- Visible front of an air-shower nozzle. It holds a ball that people aim by hand.
- Datum: the wall's face on the nozzle's axis; depths in mm behind it.
- Ball: 76 across, centre 53 deep. A sponge ring behind presses it forward, and it must not come out into the passage.
- The ball's spout is 44 across at its root and 31.6 at its tip, which lies 46 from the ball's centre. It tilts 22° in every direction and must stay behind the wall. Fingers need room round it.
- Wall: a 139 hole, and three 5.5 holes on a 150 circle, all to be hidden. Three M3x8 studs, welded to the back of this part once it is formed, pass through the 5.5 holes; their nuts hold it and the retainer to the wall.
- Behind the wall, a cone-shaped retainer leaves 138 across at the sheet and 108 at 34 deep.
- Gowns brush past it; wiped daily with 70% isopropanol.
- Twelve per cabin, 3600 a year.

The part is round and thin and is needed 3600 times a year, so it is spun from 0.8 mm 304 over one former, without press dies. Polished 304 stands the isopropanol and wipes clean.

The throat is 66 across and 34 deep. A 76 ball centred at 53 is just 66 across there, so it rests on the throat's edge and cannot pass. The same opening lets the spout tilt 22° before its root reaches the edge.

From a floor about 80 mm across the dish widens to about 136 at the wall. At full tilt that leaves about 17 mm between the spout's tip and the dish for a finger, and the tip stays 4 mm behind the wall, so no gown catches it.

The flat rim is 160 across. It covers the 139 hole and the fixing holes, whose outer edges reach 155.5. Both bends have 3 mm inside radii, which a cloth can follow; the outer one ends at 138.9, just inside the wall's hole, so the rim lies flat.

The model, in OpenSCAD:

```openscad
// Nozzle seat.

$fn = 360;

RIM_R = 80;
DISH_R = 68;
DISH_FLOOR_R = 41;
DISH_DEPTH = 34;
THROAT_R = 33;
T_NOZZLE = 0.8;
SPUN_R = 3;

t = T_NOZZLE;
slope = atan2(DISH_DEPTH, DISH_R - DISH_FLOOR_R);

// Centres of the two bends; each inside radius is SPUN_R.
floor_bend = [DISH_FLOOR_R - (SPUN_R + t) * tan(slope / 2), -DISH_DEPTH + SPUN_R + t];
rim_bend = [DISH_R + SPUN_R * tan(slope / 2), -SPUN_R];

function arc(centre, r, from, to, steps = 16) =
    [for (i = [0:steps])
        let (a = from + (to - from) * i / steps)
        centre + r * [cos(a), sin(a)]];

// Section of the spun sheet, from the throat out to the rim and back.
module section() {
    polygon(concat(
        [[THROAT_R, -DISH_DEPTH]],
        arc(floor_bend, SPUN_R + t, -90, slope - 90),
        arc(rim_bend, SPUN_R, slope + 90, 90),
        [[RIM_R, 0], [RIM_R, t]],
        arc(rim_bend, SPUN_R + t, 90, slope + 90),
        arc(floor_bend, SPUN_R, slope - 90, -90),
        [[THROAT_R, -DISH_DEPTH + t]]
    ));
}

rotate_extrude() section();
```
